In a servo motor the winding's leads must get past a brake to plugs at the rear. The rear shield closes over them blind, so something has to hold leads and sockets in position. One per motor, 8,000 a year.

Datum: rear face of the stator iron, and the axis; stations run rearward.
- Fixed to a plastic ring, radii 45.3 to 46.8, that ends at 11. The ring has a slot 3 wide from 6 to 11.
- Housing round it: radius 50 up to 26, then 47.
- Brake: radius 41, from 26 to 51, with a turning disc, radius 40, just before it.
- Bulkhead from 51 to 56, with a window 44 wide.
- Sockets, mouths at 57, each 14 long: one 15 x 4.6 at radius 43.9 on the centre line, one 5.6 x 3.4, 42 out along that line and 12.6 to its side.
- Leads: three of 2.4 mm, two of 1.2 mm, from the winding inside the ring.
- 155 °C, resin impregnation.

Between brake and wall there are only 6 mm, so this is a thin curved tray, from radius 41.5 to 46.4. PPS-GF40 stands the winding's heat and the resin, and moulds well in thin walls. The mould opens radially, so the open lanes need no slides.

A shoe at the front end reaches over the plastic ring and is glued to it. Its key, 2.9 by 4.8 mm, fits the ring's slot and sets the angle, which brings the sockets to the window. Under the shoe an opening lets the leads in from the winding.

Two lanes keep phase and sensor leads apart. The floor is 1.2 mm thick and shields them from the turning brake disc; the side walls are 2.2 mm. Under the sockets the floor is left out, because a 4.6 mm socket nearly fills the height. The tray ends at 55 mm, with its outer edge sloped to find the window. The sockets stand 2 mm further out, free for their plugs.

The part in CadQuery (millimetres):

```python
"""Lead guard.

Z is the motor's axis and points forward, against the brief's stations. The rear face of the stator iron
lies at z = -151, so station 11 is z = -162. The tray's centre line lies on X.
"""

import math
import cadquery as cq

DRAFT_OUT = 1
STACK_AT = -151
FORMER_T = 2
FENCE_H = 9
FENCE_T = 1.3
FENCE_R = 45.3
GUARD_IN, GUARD_OUT, GUARD_FLOOR, GUARD_SIDE = 41.5, 46.4, 1.2, 2.2  # radii and walls
GUARD_AT, GUARD_END, SHOE_AT, SHOE_T, SHOE_SIDE_R = -168, -206, -155, 1.5, 44.5
GUARD_KEY_W, GUARD_KEY_L = 3, 5  # the slot in the plastic ring; the key is drawn 0.1 narrower and 0.2 shorter
SOCKET_AT = -208
PHASE_PLUG = (15, 4.6, 14, 8)
SENSOR_PLUG = (5.6, 3.4, 14, 8)
PHASE_SOCKET, SENSOR_SOCKET = (43.9, 0), (42, 12.6)  # middles, in the guard


def lean(depth, angle):
    return abs(depth) * math.tan(math.radians(angle))


FENCE_AT, SHOE_R = STACK_AT - FORMER_T - FENCE_H, FENCE_R + FENCE_T + 0.2
LANES = [(y - size[0] / 2, y + size[0] / 2) for (_, y), size in ((PHASE_SOCKET, PHASE_PLUG), (SENSOR_SOCKET, SENSOR_PLUG))]
GUARD_INSIDE = [(GUARD_IN + 0.8, GUARD_END), (GUARD_IN, GUARD_END + 2), (GUARD_IN, GUARD_AT), (SHOE_SIDE_R, GUARD_AT), (SHOE_SIDE_R, FENCE_AT), (SHOE_R, FENCE_AT), (SHOE_R, SHOE_AT)]


def guard_cut(profile, y0, y1, draft):
    """What a revolved half section has between two flanks, which open outward by the draft."""
    near, far = GUARD_IN - 5, SHOE_R + 5
    spread = lean(far - near, abs(draft))
    first, last = (0, spread) if draft > 0 else (spread, 0)
    flanks = (
        cq.Workplane("XY")
        .polyline([(near, y0 - first), (far, y0 - last), (far, y1 + last), (near, y1 + first)])
        .close()
        .extrude(GUARD_END - 1)
    )
    return cq.Workplane("XZ").polyline(profile).close().revolve(360, (0, 0), (0, 1)).intersect(flanks)


def under_shoe():
    """The room through which the leads enter the tray."""
    return guard_cut([(GUARD_IN, GUARD_AT), (SHOE_R, GUARD_AT), (SHOE_R, FENCE_AT), (GUARD_IN, FENCE_AT)], LANES[0][0], LANES[1][1], -DRAFT_OUT)


top, floor, socket = SHOE_R + SHOE_T, GUARD_IN + GUARD_FLOOR, SOCKET_AT + PHASE_PLUG[2]
outside = [(top, SHOE_AT), (top, GUARD_AT - 2), (GUARD_OUT, GUARD_AT - 7), (GUARD_OUT, GUARD_END + 3), (GUARD_OUT - 1, GUARD_END)]
lane = [(floor, GUARD_AT), (top + 1, GUARD_AT), (top + 1, GUARD_END), (GUARD_IN - 1, GUARD_END), (GUARD_IN - 1, socket), (floor, socket)]

guard = guard_cut(GUARD_INSIDE + outside, LANES[0][0] - GUARD_SIDE, LANES[1][1] + GUARD_SIDE, -DRAFT_OUT)
guard = guard.cut(under_shoe())
for y0, y1 in LANES:
    guard = guard.cut(guard_cut(lane, y0 + 0.04, y1 - 0.04, 0.7 * DRAFT_OUT))
key = (
    cq.Workplane("XY")
    .box(FENCE_T + SHOE_T / 2, GUARD_KEY_W - 0.1, GUARD_KEY_L - 0.2, centered=(False, True, False))
    .translate((FENCE_R + 0.1, 0, FENCE_AT))
)

result = guard.union(key)
```
